- Holds a robot's navigation computer above its motor driver and two caster housings.
- Datum: the shelf's centre, x to the side, y to the rear.
- Below: four bought M4 spacers, 80 mm tall and 8 across flats, at (±108, ±18). Screws enter them from above.
- On top: a fanless computer, 0.52 kg, case 124 × 84 mm, with ears drilled for M4 at (±68, ±25). Its screws also come from above, and there is no access for a spanner underneath.
- Shelf and computer draw out together toward the rear, once the bracket behind them is off and the spacers are released, both from under the robot.
- Room: frame pillars begin at x = ±121; a bracket foot begins at y = 44.
- 1,500 a year. Dry air, up to about 55 °C.

The load is 5 N, so this can be a flat sheet with no bends. I use 1.5 mm DC01, laser cut and zinc plated.

The outline is two rectangles laid over each other. One is 156 × 84 mm and lies under the computer and its ears; the other, 230 × 50, reaches out to the spacers and stops 6 mm short of the pillars. Two openings of 36 × 56 leave 14 mm strips front and rear. Even if the whole 216 mm span were only those two strips, 5 N in the middle would bend it by about 0.6 mm.

Because no spanner reaches the underside, the computer's screws go into self-clinching M4 nuts pressed into 5.4 mm holes. The spacers get plain 4.5 mm holes.

The model, in build123d:

```python
"""Computer shelf. Its legs are screwed from under the base plate, so it draws out at the rear with the computer."""

from build123d import *

SIDES = (1, -1)
CLEAR = {3: 3.4, 4: 4.5, 5: 5.5, 6: 6.6}
CLINCH = {3: (4.2, 6.3, 1.5), 4: (5.4, 7.9, 2), 5: (6.4, 8.7, 2), 6: (8.75, 11, 4)}  # shank, body and height of a self-clinching nut


def four(x, y, about=(0, 0)):
    """Left front, left rear, right front, right rear."""
    return [(about[0] + s * x, about[1] - t * y) for s in SIDES for t in SIDES]


THIN = 1.5
COMPUTER = (124, 84, 38)
COMPUTER_HOLES = four(68, 25)
RACK_HOLES = four(108, 18)


def dots(points, d):
    with BuildSketch() as s:
        with Locations(*points):
            Circle(d / 2)
    return s.sketch


with BuildPart() as p:
    with BuildSketch():
        RectangleRounded(2 * COMPUTER_HOLES[0][0] + 20, COMPUTER[1], 6)
        RectangleRounded(*[2 * abs(v) + 14 for v in RACK_HOLES[0]], 6)
        add([dots(RACK_HOLES, CLEAR[4]), dots(COMPUTER_HOLES, CLINCH[4][0])], mode=Mode.SUBTRACT)
        with Locations((36, 0), (-36, 0)):
            RectangleRounded(36, 56, 6, mode=Mode.SUBTRACT)
    extrude(amount=THIN)

result = p.part
```
